- Housing of a tilting camera head on a robot's arm.
- Datum: tilt axis along y at x = z = 0; x looks forward, z up.
- Neck: 58 mm wide, y = ±29, with 15 mm radius about the axis. On the +y side the head turns in a 15 mm bearing bore, y = 24 to 29, and the cable enters there. On the -y side a metal drive arm, 28 mm wide and 3 mm thick, lies at y = -35 to -32 and reaches up to z = 42; it takes two 2.9 mm screws at x = ±7, z = 35.
- Zoom camera: 135 g, body 62 x 42 x 42 mm, front at x = 27, centre at y = 11.5, z = 65. M3 threads in its +y side at x = -22 and 14.
- Front plate: at x = 36, four 2.9 mm screws at y = ±29.5, z = 31.5 and 90.5.
- On top: a removable sun visor with one M6 screw, a 6 mm pressure vent and a tether point.
- Rain and knocks. 200 a year.

The cable must climb from the tilt axis into the head without being exposed. I give the shell a hollow ear on the +y side. It has a 14.8 mm journal, bonded into the bearing, with a 10.5 mm hole through it. A closed channel like that would need a difficult mould, so the shell is sintered in PA12 with 2.5 mm walls, 2 mm on the ear's inner and outer faces.

The floor is at z = 26, well above the neck's 15 mm radius. The side wall's inner face is at y = 32.5, flush with the camera, so two screws through the wall hold it directly.

The -y side has a thick block inside, with a 3 mm recess that locates the drive arm. The front is fully open for fitting, with four screw posts in its corners. The roof carries a boss for an M6 insert, two pegs that stop the visor from turning, the vent's boss, and a tether eye with a 6 mm hole. The roof slopes down toward the back.

CAD program (CadQuery, mm):

```python
"""Head shell."""

import cadquery as cq

BOTH = (-1, 1)
CLEARANCE = {2: 2.4, 2.5: 2.9, 3: 3.4, 4: 4.5, 5: 5.5, 6: 6.6}
TAPPING_PILOT = 2.3
PEG_D = 4
NECK_Y = 29
HEAD_X = (-107, 36)
HEAD_Y = 35
HEAD_Z = (26, 96)
HEAD_SLOPE = ((-62, 96), (-107, 82))
HEAD_WALL = 2.5
EAR_R, EAR_TOP, EAR_SPOTS = 14, 42, [(-7, 35), (7, 35)]
EAR_BLEND = [(1 - EAR_R, 21), (1 - EAR_R, 31), (-30, 31)]  # from the hollow ear into the shell's underside
BEZEL_SPOTS = [(s * 29.5, z) for s in BOTH for z in (31.5, 90.5)]
ZOOM_SPOTS = [(-22, 65), (14, 65)]
THUMB_X = -43
EYE_X = -68
VENT_AT = (-75, 18, 96)
VISOR_PEGS = [(-26, s * 20) for s in BOTH]


def flank(y):
    """Workplane in (x, z); it extrudes toward -y."""
    return cq.Workplane("XZ", origin=(0, y, 0))


def level(z):
    """Workplane in (x, y); it extrudes toward +z."""
    return cq.Workplane("XY", origin=(0, 0, z))


def rods(plane, spots, d, length):
    """Round rods from a workplane; a negative length runs against its normal."""
    return plane.pushPoints(spots).circle(d / 2).extrude(length)


def head_body(wall):
    (x0, x1), (z0, z1), (brow, nape) = HEAD_X, HEAD_Z, HEAD_SLOPE
    side = [(x1, z0 + wall), (x1, z1 - wall), (brow[0], brow[1] - wall), (x0 + wall, nape[1] - wall * 0.7), (x0 + wall, z0 + wall)]
    body = flank(HEAD_Y - wall).polyline(side).close().extrude(2 * (HEAD_Y - wall))
    return body.edges("not >X").fillet(5 - wall)


def ear(y, depth, inset=0):
    r, top = EAR_R - inset, EAR_TOP - inset
    return (
        flank(y)
        .moveTo(-r, 0)
        .threePointArc((0, -r), (r, 0))
        .lineTo(r, top - 3)
        .tangentArcPoint((r - 3, top), relative=False)
        .lineTo(3 - r, top)
        .tangentArcPoint((-r, top - 3), relative=False)
        .close()
        .extrude(depth)
    )


top, centre = HEAD_Z[1], [(0, 0)]
front, vent = cq.Workplane("YZ", origin=(HEAD_X[1], 0, 0)), cq.Workplane("XY", origin=VENT_AT)

eye = (
    flank(4)
    .polyline([(EYE_X - 12, 84), (EYE_X + 13, 88), (EYE_X + 8, 114), (EYE_X - 1, 123), (EYE_X - 8, 112)])
    .close()
    .extrude(8)
)
for x, z, radius in [(EYE_X + 8, 114, 6), (EYE_X - 1, 123, 4), (EYE_X - 8, 112, 6)]:
    eye = eye.edges(cq.selectors.NearestToPointSelector((x, 0, z))).fillet(radius)

shell = (
    ear(NECK_Y + 12, 11.5)  # the hollow ear that the cable climbs
    .faces(">Y")
    .edges()
    .fillet(2.5)
    .union(head_body(0))
    .union(flank(HEAD_Y).polyline(EAR_BLEND).close().extrude(HEAD_WALL))
    .union(eye)
    .cut(rods(flank(4), [(EYE_X, 108)], 6, 8))  # tether eye
    .union(rods(vent, centre, 14, -13))
    .cut(head_body(HEAD_WALL))
    .union(rods(flank(NECK_Y), centre, 17.5, -0.5))
    .union(rods(flank(NECK_Y - 5), centre, 14.8, -5))  # bonded into its bearing
    .cut(ear(NECK_Y + 10, 7.5, HEAD_WALL))
    .cut(rods(flank(NECK_Y - 5), centre, 10.5, -9))
)

ear_pad = (
    cq.Workplane("XY", origin=(0, 1 - HEAD_Y, HEAD_Z[0] + 2))
    .box(2 * EAR_R + 6, 10, 17, centered=(True, False, False))
)
shell = (
    shell.union(ear_pad)
    .cut(ear(3 - HEAD_Y, 3, -0.2))
    .cut(rods(flank(-HEAD_Y), EAR_SPOTS, TAPPING_PILOT, -11))
    .union(rods(front, BEZEL_SPOTS, 7.5, -12))
    .cut(rods(front, BEZEL_SPOTS, TAPPING_PILOT, -10))
    .cut(rods(flank(HEAD_Y), ZOOM_SPOTS, CLEARANCE[3], HEAD_WALL))
    .union(rods(level(top), [(THUMB_X, 0)], 14, -11.5))
    .cut(rods(level(top), [(THUMB_X, 0)], 7, -10.5))
    .cut(rods(vent, centre, 6.1, -16))
    .union(rods(level(top + 2.5), VISOR_PEGS, PEG_D, -3))
)

result = shell
```
